- 400 a year, two for each spraying drone.
- Joins the frame's two thin plates along one side, and takes the tank's weight along to the arm fittings near its ends, which are screwed to the same plates.
- Datum: inner face of the beam, mid-height, level with the aircraft's centre; x outward, y toward the tail.
- The plates' facing sides are 60 mm apart.
- M4 plate screws enter from above and below at x 10, y −198, −18, 162 and 198. One key must do them up, with no nut to hold.
- M5 tank bolts pass through from top to bottom at x 10, y −120 and 84, each in a 9 mm spacer tube between the beam's top and bottom.
- The arm fittings' faces stand at 45°, on the planes |y| + x = 226.7.
- Load: up to 100 N down at each tank bolt, plus part of the landing legs' load at y −198 and 162.
- Wet with farm chemicals.

A channel gives each plate a flange to screw to and braces it against buckling. It is cut by laser from 1.21 mm 5052-H32, which takes the 2 mm inside bends, and both flanges are folded on a brake.

The flanges reach 18 mm from the back of the web. That puts the screw line clear of the bend and leaves 5.3 mm of metal outside the M4 screws' holes. These are 5.4 mm, for pressed-in nuts, so that one key does up each screw. The tank bolts get 5.5 mm holes in both flanges.

At 416 mm long, the beam stops clear of the slanting arm fittings. Three slots of 64 x 36 mm lighten the web and leave 12 mm of height above and below them.

CAD program (FreeCAD, mm):

```python
"""Side beam. Carries two of the tank's hangers to the arm roots."""

import FreeCAD as App
import Part
from FreeCAD import Vector

SLUNG_Y, SOCKET_Y = -18, 180  # middle of tank and skids, and from there to a skid's sockets
CLEAR = {3: 3.4, 4: 4.5, 5: 5.5, 6: 6.6}
X = Vector(1, 0, 0)
UP = Vector(0, 0, 1)
FRAME_H = 60
BEAM_T = 1.21
BEAM_FLANGE = 18
BEAM_SCREW = 10
BEAM_WINDOW = (64, 36)
SIDE_BEAM_L, SIDE_BEAM_SCREWS, SIDE_BEAM_WINDOWS = 416, (SLUNG_Y - SOCKET_Y, SLUNG_Y, SLUNG_Y + SOCKET_Y, 198), (-62, 28, 124)
CLINCH_HOLE = 5.4
HANGER_X = 250
HANGER_Y = 102
HANGERS = [(side * HANGER_X, SLUNG_Y + end * HANGER_Y) for side in (1, -1) for end in (-1, 1)]
RAIL_R = 2


SIDE_BEAM = SIDE_BEAM_L, [(y, CLINCH_HOLE) for y in SIDE_BEAM_SCREWS] + [(y, CLEAR[5]) for _, y in HANGERS[:2]], SIDE_BEAM_WINDOWS, []


def frame_beam(length, flange_holes, windows, web_holes):
    """A channel along y. x runs from the back of its web along the flanges, z from its middle."""
    t = BEAM_T
    beam = bent_channel(length, t)
    cuts = [window(y, t) for y in windows]
    for y, d in flange_holes:
        cuts.append(Part.makeCylinder(d / 2, FRAME_H, Vector(BEAM_SCREW, y, -FRAME_H / 2), UP))
    for y, z in web_holes:
        cuts.append(Part.makeCylinder(CLEAR[4] / 2, t, Vector(0, y, z), X))
    return beam.cut(cuts)


def bent_channel(length, thick):
    """The channel without its holes, with the shop's bend radius."""
    h = FRAME_H / 2
    corners = [(BEAM_FLANGE, -h), (0, -h), (0, h), (BEAM_FLANGE, h),
               (BEAM_FLANGE, h - thick), (thick, h - thick), (thick, thick - h), (BEAM_FLANGE, thick - h)]
    points = [Vector(x, -length / 2, z) for x, z in corners]
    channel = Part.Face(Part.makePolygon(points + points[:1])).extrude(Vector(0, length, 0))
    # outside of the bends, then inside
    for x, z, radius in ((0, h, RAIL_R + thick), (thick, h - thick, RAIL_R)):
        bends = [e for e in channel.Edges
                 if abs(e.CenterOfMass.x - x) < 1e-4
                 and abs(e.CenterOfMass.y) < 1e-4
                 and abs(abs(e.CenterOfMass.z) - z) < 1e-4]
        channel = channel.makeFillet(radius, bends)
    return channel


def window(y, depth):
    """A slot along y, to cut out of the web."""
    r = BEAM_WINDOW[1] / 2
    end = BEAM_WINDOW[0] / 2
    a, b = Vector(0, y - end + r, -r), Vector(0, y + end - r, -r)
    c, d = Vector(0, y + end - r, r), Vector(0, y - end + r, r)
    outline = Part.Wire([
        Part.LineSegment(a, b).toShape(),
        Part.Arc(b, Vector(0, y + end, 0), c).toShape(),
        Part.LineSegment(c, d).toShape(),
        Part.Arc(d, Vector(0, y - end, 0), a).toShape(),
    ])
    return Part.Face(outline).extrude(X * depth)


result = frame_beam(*SIDE_BEAM)
Part.show(result)
```
